We need the removable front of an outdoor steel junction box. One screw holds its foot and a hood traps its top; it must shed rain with no gasket, to Type 3R: a little may enter low down, where the body's lower corners drain it.

Measure from the centre of the body's front face, at the underside of its floor. The body is 152.4 mm wide and 152.4 mm high, with a flat front frame. The hood's roof is at height 154.9. Its front skirt comes down to 134.5, with its inner face 4.9 mm ahead of the body, and it is 162.8 mm wide inside. The cover slides up behind the skirt and must come free within 25 mm.

The screw is a No. 10-32 (4.83 mm) with a 10.8 mm head, at height 8.1 on the centre line. It also bonds the cover to earth. A padlock tongue, 22 mm wide, sticks out 15.5 mm ahead of the body at 19 mm left of centre, from height 8.0 to 9.6. It must pass through and be kept from swinging sideways. We make 20,000 a year.

With no gasket, the cover has to shed water by its shape. It is a channel of 1.6 mm galvanised sheet, powder coated, whose flanges reach 14.4 mm back along the body's sides with 0.8 mm of play. They also stop it turning about its single screw.

It is 160 mm high. The foot hangs 5.5 mm below the floor as a drip edge, and the top laps the skirt by 20 mm, so 20 mm of slide frees it. With the tongue out, the slot would stop that slide after 1.2 mm, so the foot is first swung forward past the tongue. That takes under 7 degrees, and the 3.3 mm between cover and skirt allows 9. Pushed up against the roof it is only 0.4 mm high, so the 7.1 mm hole still lines up with the screw, and the 10.8 mm head covers it.

The tongue's slot is 25.4 x 4.8 mm, which leaves 1.7 mm at each side. It stays open around the tongue, so some driven rain gets in there and drains from the body's lower corners. A second 7.1 mm hole near the top hangs the cover for coating and is hidden behind the skirt.

A plain channel suits a progressive die: pierce, bend, part. The screw's seat is masked to conduct.

The part in build123d (millimetres):

```python
"""Cover. Origin: middle of the lower edge, on the face that lies on the body's front frame, 5.5 mm below the floor's underside."""

from build123d import *

T = 1.6  # 16 gauge galvanised sheet
R = T  # inside radius of all bends
SCREW_Z = 8.1
COVER_W, COVER_FLANGE = 157.2, 16
COVER_H = 160  # pushed up against the roof, it lines up with hasp and screw
DROP = 5.5  # its drip edge hangs this far below the floor
COVER_HOLE, HANG_Z = 7.1, COVER_H - 8
SLOT_L, SLOT_W, SLOT_Z = 25.4, 4.8, 8.4
PIVOT_X = -19


def folded(*middle):
    """Section of the sheet, bent along a middle line."""
    with BuildSketch() as section:
        with BuildLine():
            FilletPolyline(*middle, radius=R + T / 2)
        trace(line_width=T)
    return section.sketch


x = (COVER_W - T) / 2
with BuildPart() as cover:
    with BuildSketch():
        add(folded((-x, COVER_FLANGE - T), (-x, -T / 2), (x, -T / 2), (x, COVER_FLANGE - T)))
    extrude(amount=COVER_H, dir=(0, 0, 1))
    with BuildSketch(Plane.XZ):
        with Locations((0, DROP + SCREW_Z), (0, HANG_Z)):  # the upper hole lies behind the hood's skirt
            Circle(COVER_HOLE / 2)
        with Locations((PIVOT_X, DROP + SLOT_Z)):
            Rectangle(SLOT_L, SLOT_W)
    extrude(amount=T, mode=Mode.SUBTRACT)

result = cover.part
```
